The motors make a pool robot heavy at the tail. Two buoyant blocks under its inner deck, one on each side, hold the tail up. Design the block, one shape for both sides.

- Lift under water: at least 1.7 N each, net of the block's own weight.
- Mounting: a round post that hangs from the deck's flat underside. It is 14 mm across at the top, about 13 at its end, and 40 long.
- Room round the post's axis: 72 mm across the robot, 64 along it, 70 down from the deck.
- The wall behind has a rounded corner, radius about 17.
- Must stay on its post when the robot is carried or turned over; it is never removed.
- Chlorinated water, down to 4 m: 0.4 bar.
- Needed: 60,000 a year.

A net lift of 1.7 N takes more than 0.17 litres, and the room allows that in one plain block. Mine is 66 x 58 mm at the deck and 62 mm deep. With draft, round corners and the hole it displaces about 0.216 litres, or 2.1 N before its own small weight.

Closed-cell foam keeps its lift if it is scratched; a hollow moulding would fill through one leak. The beads are steamed in a shut mould, so the sides taper by 1.5° and the lower edges are rounded to 4 mm. The upright corners have an 8 mm radius and clear the rounded wall.

A hole in the middle, 13.4 mm wide at the deck and 42 mm deep, is pressed on the post. The foam grips it and needs no glue or screw. Long soaking at 0.4 bar is still to be tested.

The part in CadQuery (millimetres):

```python
"""Float."""

import math
import cadquery as cq

DRAFT = 0.7  # degrees, on hidden moulded walls
FLOAT = (66, 58, 62)
FLOAT_POST = (14, 40)


def pin(d, start, end, angle=DRAFT):
    """A round boss or core pin along z that narrows from start to end."""
    tip = d / 2 - abs(end - start) * math.tan(math.radians(angle))
    return (
        cq.Workplane("XZ")
        .polyline([(0, start), (d / 2, start), (tip, end), (0, end)])
        .close()
        .revolve(360, (0, 0), (0, 1))
    )


wide, high, deep = FLOAT
by = deep * math.tan(math.radians(1.5))
top = cq.Sketch().rect(wide, high).vertices().fillet(8).reset()
bottom = cq.Sketch().rect(wide - 2 * by, high - 2 * by).vertices().fillet(8 - by).reset()

block = (
    cq.Workplane("XY")
    .placeSketch(top, bottom.moved(cq.Location(cq.Vector(0, 0, -deep))))
    .loft(ruled=True)
    .faces("<Z")
    .edges()
    .fillet(4)
    .cut(pin(FLOAT_POST[0] - 0.6, 0, -FLOAT_POST[1] - 2))
)

result = block
```
